- Removable bottom of a pod that houses a robot's computer, low beside a wheel.
- Datum: midpoint between its two fixing points; z = 0 is the pod's lower rim.
- Rim outline: x = −95 to 97, y = −50 to 32.6; corner radii 14 on the outer side, 4 on the inner.
- M4 threads at x = ±40, y = 0, in a bracket whose foot covers x = ±55, y = −14 to 23.
- The computer gives off 15 W. Its fan faces −y, and warm air leaves through 480 mm² of slots in the roof, above y = −43 to −28.
- The rim is 34 mm above the ground and sinks 16 mm for charging; keep 10 mm clear.
- It carries only itself, and scrapes. 500 a year.

The floor has two jobs: close the pod against scrapes and let air in. A flat 2 mm sheet of 5052, laser-cut, tumbled and painted, does both. With its screw heads it takes 4.2 mm of the 8 mm available below the rim.

It follows the rim exactly, so no edge stands out to catch. Two 4.5 mm holes are enough, since the bracket's foot backs the plate up over 110 mm; taking out two screws opens the pod from below.

Eleven slots of 4 × 24 mm let in the air. They lie from y = −42 to −18, beyond the bracket's foot, which would cover them, and below the roof outlet, so the air rises past the fan side of the computer. Together they open about 1,020 mm², twice the outlet, and don't throttle it.

CAD program (FreeCAD, mm):

```python
"""Pod floor. x and y run from the wheel's centre and z from the plate's underside: the brief's datum is at (-35, -126, 2)."""

import FreeCAD as App
import Part
from FreeCAD import Vector

BODY_W = 186
SIDE = BODY_W / 2
PLATE_T = 2
MAIN_W = 269
POD_X = (-130, 62)
POD_Y = (SIDE - MAIN_W, -SIDE - 0.4)
POD_SCREWS = ((-75, -126), (5, -126))


def outline(corners, z=0):
    """A closed wire at height z through square corners (x, y, radius)."""
    points = [Vector(x, y, z) for x, y, radius in corners]
    arcs = []
    for k, (point, corner) in enumerate(zip(points, corners)):
        radius = corner[2]
        come = (point - points[k - 1]).normalize()
        go = (points[(k + 1) % len(points)] - point).normalize()
        centre = point + (go - come) * radius
        middle = centre + (come - go).normalize() * radius
        arcs.append((point - come * radius, middle, point + go * radius))
    edges = []
    for a, b in zip(arcs, arcs[1:] + arcs[:1]):
        edges.append(Part.Arc(*a).toShape())
        edges.append(Part.LineSegment(a[2], b[0]).toShape())
    return Part.Wire(edges)


def rect(x0, x1, y0, y1, radius):
    return [(x0, y0, radius), (x1, y0, radius), (x1, y1, radius), (x0, y1, radius)]


def prism(corners, z0, z1):
    return Part.Face(outline(corners, z0)).extrude(Vector(0, 0, z1 - z0))


POD_PLAN = [(POD_X[0], POD_Y[0], 14), (POD_X[1], POD_Y[0], 14), (POD_X[1], POD_Y[1], 4), (POD_X[0], POD_Y[1], 4)]

floor = prism(POD_PLAN, 0, PLATE_T)
floor = floor.cut([Part.makeCylinder(4.5 / 2, PLATE_T, Vector(x, y, 0)) for x, y in POD_SCREWS])
floor = floor.cut([prism(rect(x - 2, x + 2, -168, -144, 1.9), 0, PLATE_T) for x in range(-80, 11, 9)])  # air inlet

result = floor
Part.show(result)
```
